On the left of a toy robot's head sits an ear that a child tilts by hand. It should stay at any angle.

- Datum: the ear's axis at the head's flat cheek.
- The cheek is 2.8 mm thick, with an 11.4 mm bore. The head is split through the bore's axis and closes round the ear.
- Friction comes from a greased rubber ring in that bore, 9 mm inside, of 1.5 mm cord.
- Inside the head there is 5.5 mm of room from the cheek's outer face.
- Travel: from 5 degrees forward of upright to 105 degrees back. The head has stop faces 85 degrees above and below straight back, 6.8 to 9.3 mm from the axis.
- The stops must bear a twist of 0.45 N m.
- The tip stays within 45 mm of the axis.
- 200,000 a year.

Since the head closes round the ear, blade, hub and headed peg can be one piece. It is injection moulded in ABS, with side cores for the neck between hub and head.

The peg starts at 9 mm for a length of 1.85 mm. There the ring is squeezed from 1.5 to 1.2 mm by the bore. Behind it a journal of 11.2 mm guides the ear, and a 13 mm flange, 2 mm thick, holds it in. It ends about 4.9 mm inside the cheek's face.

The stop faces stand 170 degrees apart and the travel is 110, so the lug on the flange is 60 degrees wide. It reaches 8.8 mm from the axis. A twist of 0.45 N m brings 0.45 / 0.0078 = 58 N. Over a root of 6.8 x 2 mm that is about 4 MPa in shear.

The blade reaches 34 mm from the axis and is 2.4 mm thick, with a raised tip of 2.85 mm. The hub is 2.8 mm thick. A hub of 4.4 mm and a blade of 3.7 mm, both cored from the inner side, would stay solid between their hollows, 6.6 mm wide and up to 4.4 mm thick, and show sink marks outside. Even a solid hub of 2.8 mm would sink beside cored skins of 1.4 to 1.6 mm. So the blade has no hollow, and the peg's ends level with the hub's inner face. Hub and blade are one plate of nearly even thickness, and the peg's wall of 1.4 mm where it meets the hub is half as thick as the hub, as is usual for a rib behind a face that shows.

CAD program (FreeCAD, mm):

```python
"""Ear left."""

import math
import FreeCAD as App
import Part
from FreeCAD import Vector

WALL = 1.8
CORE_DRAFT = 0.5  # the peg's hollow
PLAY = 0.1
RUN = 0.15  # the flange's gap behind the cheek
RING_GAP = 1.2
RING_W = 1.85
FLANGE_T = 2  # the peg's flange and its lug
EAR_RANGE = (-5, 105)
EAR_HUB_D, EAR_HUB_T, EAR_T = 15.6, 2.8, 2.4  # hub and blade are one solid plate, so that the outside doesn't sink
EAR = [(0, 0, 6.4), (0.6, 23, 4.9), (-0.3, 30.7, 3.3)]
EAR_RING_D, EAR_TIP = (8.4, 10.2), [(-8, 32.5), (8, 19.5), (8, 40), (-8, 40)]  # groove in the hub; raised tip
EAR_PEG_D = 9
EAR_FLANGE_D = 13
EAR_LUG_R = 8.8
LUG_ANGLE = 60
EAR_BORE = EAR_PEG_D + 2 * RING_GAP
EAR_PAD_T = 1


def tan(angle):
    return math.tan(math.radians(angle))


def polar(radius, angle):
    """A vector across the X axis, with its angle in radians from Y towards Z."""
    return Vector(0, radius * math.cos(angle), radius * math.sin(angle))


def outline(circles, height, inset=0.0):
    """Arcs and tangents round (y, z, radius) circles, anticlockwise, at a height along X."""
    rings = [(Vector(height, y, z), r - inset) for y, z, r in circles]
    angles = []
    for (a, ra), (b, rb) in zip(rings, rings[1:] + rings[:1]):
        way = b - a
        angles.append(math.atan2(way.z, way.y) - math.acos((ra - rb) / way.Length))
    edges = []
    for i, (centre, r) in enumerate(rings):
        start, end = angles[i - 1], angles[i]
        middle = start + ((end - start) % (2 * math.pi)) / 2
        onward, next_r = rings[(i + 1) % len(rings)]
        leave = centre + polar(r, end)
        edges.append(Part.Arc(centre + polar(r, start), centre + polar(r, middle), leave).toShape())
        edges.append(Part.LineSegment(leave, onward + polar(next_r, end)).toShape())
    return Part.Wire(edges)


def tapered(circles, *rows):
    """The outline lofted through (height, inset) rows."""
    return Part.makeLoft([outline(circles, height, inset) for height, inset in rows], True, True)


def prism(corners, start, end):
    points = [Vector(start, y, z) for y, z in corners]
    return Part.Face(Part.makePolygon(points + points[:1])).extrude(Vector(end - start, 0, 0))


def turned(low, high):
    """A cone along X between two (height, diameter) rows."""
    return Part.makeCone(low[1] / 2, high[1] / 2, high[0] - low[0], Vector(low[0], 0, 0), Vector(1, 0, 0))


def pin(d, start, end):
    return Part.makeCylinder(d / 2, abs(end - start), Vector(min(start, end), 0, 0), Vector(1, 0, 0))


def post(tip, root, d, angle=CORE_DRAFT):
    rows = sorted([(tip, d), (root, d + 2 * abs(tip - root) * tan(angle))])
    return turned(*rows)


def sector(radii, angles, start, end):
    """A lug: part of a ring between two angles."""
    centre = Vector(start, 0, 0)
    first, last = [math.radians(angle) for angle in angles]
    inner, outer = [[centre + polar(r, angle) for angle in (first, (first + last) / 2, last)] for r in radii]
    wire = Part.Wire([
        Part.LineSegment(inner[0], outer[0]).toShape(),
        Part.Arc(*outer).toShape(),
        Part.LineSegment(outer[2], inner[2]).toShape(),
        Part.Arc(inner[2], inner[1], inner[0]).toShape(),
    ])
    return Part.Face(wire).extrude(Vector(end - start, 0, 0))


EAR_FLANGE_X = -WALL - EAR_PAD_T - RUN


def peg_hollow():
    """It ends level with the hub's inner face."""
    return post(0, EAR_FLANGE_X - FLANGE_T - 1, EAR_PEG_D - 2.8)


def make_ear_left():
    lug = sum(EAR_RANGE) / 2  # the lug points back when the ear is in mid range
    ear = tapered(EAR, (0, 0), (EAR_T - 0.8, 0.08), (EAR_T, 0.9))
    tip = tapered(EAR, (EAR_T - 0.1, 0.8), (EAR_T + 0.45, 1.3))
    ear = ear.fuse(tip.common(prism(EAR_TIP, 0, 9))).removeSplitter()
    rim = (EAR_HUB_T - 1.6, EAR_HUB_D - 0.15)
    hub = turned((0, EAR_HUB_D), rim).fuse(turned(rim, (EAR_HUB_T, EAR_HUB_D - 3.6)))
    ear = ear.fuse(hub).removeSplitter()
    groove = post(EAR_HUB_T - 0.4, EAR_HUB_T + 0.1, EAR_RING_D[1], 20)
    groove = groove.cut(post(EAR_HUB_T + 0.2, EAR_HUB_T - 0.5, EAR_RING_D[0], 20))
    ear = ear.cut(groove)
    for part in [
        pin(EAR_PEG_D, 0.5, -RING_W),  # the ring's seat
        pin(EAR_BORE - 2 * PLAY, -RING_W, EAR_FLANGE_X),  # journal
        pin(EAR_FLANGE_D, EAR_FLANGE_X, EAR_FLANGE_X - FLANGE_T),
        sector((EAR_FLANGE_D / 2 - 1, EAR_LUG_R), (lug - LUG_ANGLE / 2, lug + LUG_ANGLE / 2), EAR_FLANGE_X - FLANGE_T, EAR_FLANGE_X),
    ]:
        ear = ear.fuse(part).removeSplitter()
    return ear.cut(peg_hollow()).removeSplitter()


result = make_ear_left()
Part.show(result)
```
